The open end of a robot arm's joint housing needs a removable cover over its electronics. The housing is 150 mm across. Its rim is a plane tilted 15°, rising toward +x; the datum is where this plane meets the joint's axis. Six 10 mm seats with M3 threads stand inside the rim at 66 mm radius. Those at ±30° from +x lie 12 mm above the datum, those at ±90° lie 3 mm below, and those at ±150° lie 18 mm below. A foam gasket, 2 mm thick and 3 mm wide, lies on the rim and seals when squeezed to 1.35 mm. The electronics reach 15.5 mm above the datum within 41 mm of the axis. Water drips on the joint, and people bump into it. Sixty covers are needed a year.

Sixty a year won't pay for a mould, and the slanted rim with six columns of three lengths would be slow to mill. Printing in PA12 powder makes the whole shape at once, without supports.

The shell is 3 mm thick and flush with the 150 mm housing. Its flat top stands 36 mm above the datum. On the rim's high side that leaves a wall 14.5 mm tall, enough for the 11 mm rounded edge, and the electronics have ample room.

The columns, 9 mm across, pass inside the gasket and stand on the metal seats. The cap's edge then stops 1.35 mm above the rim, so the screws set the squeeze and can't crush the foam or bend the shell.

Each M3 head bears on 5 mm of solid nylon at a column's foot. A 6.2 mm bore from the top lets in head and key, and keeps the loaded nylon short. Left open, the six bores would fill from above, and water could creep under a screw's head and its column's foot into the housing, inside the gasket. So a soft rubber plug, 8 mm long and 7 mm across its ribs, is pressed into each bore after the screw is tight. A printed bore can come out 0.3 mm wide, at 6.5 mm, and the ribs still grip it by 0.5 mm. The plug is pushed 1.5 mm below the flat top, because the mouth's outer side dips 1.3 mm into the rounded edge. In the shortest bores that leaves 6.5 mm above the screw's head. A small hook draws the plug out again, and a cover refitted without its plugs lets water in. The drip test is still to be made, with the plugs in.

The part in CadQuery (millimetres):

```python
"""Large cap. The origin lies on the joint's axis, 54 mm below the datum."""

import math
import cadquery as cq

CAP_SLANT = 15
CAP_WALL = 3
GASKET_GAP = 1.35


class Module:
    """One size of arm joint. Its z axis points at the cap, its x axis along the branch."""

    def __init__(self, d, top, rim, crown, cap_r, cap_angles):
        self.d = d
        self.top = top
        self.rim = rim  # height of the slanted cap seam on the axis
        self.crown = crown
        self.cap_r = cap_r
        self.cap_angles = cap_angles


LARGE = Module(d=150, top=90, rim=54, crown=11, cap_r=66, cap_angles=(30, 90, 150, 210, 270, 330))
CLEARANCE = {3: 3.4}


def polar(r, angle, z=0):
    return cq.Vector(r * math.cos(math.radians(angle)), r * math.sin(math.radians(angle)), z)


def rod(d, z0, z1, at=(0, 0)):
    return cq.Workplane("XY", origin=(*at, z0)).circle(d / 2).extrude(z1 - z0)


BOSS_D = 9
CAP_FOOT = 5


def rim_plane(s):
    slant = math.radians(CAP_SLANT)
    return cq.Plane(
        origin=(0, 0, s.rim),
        xDir=(math.cos(slant), 0, math.sin(slant)),
        normal=(-math.sin(slant), 0, math.cos(slant)),
    )


def cap_seats(s):
    """The spot faces that the cap's columns stand on, just under the slanted rim."""
    return [polar(s.cap_r, a, round(s.rim + polar(s.cap_r, a).x * math.tan(math.radians(CAP_SLANT))) - 3) for a in s.cap_angles]


s = LARGE

part = (
    cq.Workplane("XY")
    .circle(s.d / 2)
    .extrude(s.top)
    .faces(">Z")
    .edges()
    .fillet(s.crown)
    .faces("<Z")
    .shell(-CAP_WALL)
)
below_rim = cq.Workplane(rim_plane(s)).workplane(offset=GASKET_GAP).rect(2 * s.d, 2 * s.d).extrude(-s.d)
part = part.cut(below_rim)

for seat in cap_seats(s):
    part = part.union(rod(BOSS_D, seat.z, s.top - CAP_WALL + 0.5, (seat.x, seat.y)))
for seat in cap_seats(s):
    at = (seat.x, seat.y)
    part = part.cut(rod(6.2, seat.z + CAP_FOOT, s.top + 1, at))  # a ribbed rubber plug closes it above the screw
    part = part.cut(rod(CLEARANCE[3], seat.z - 0.4, seat.z + CAP_FOOT + 0.4, at))

result = part
```
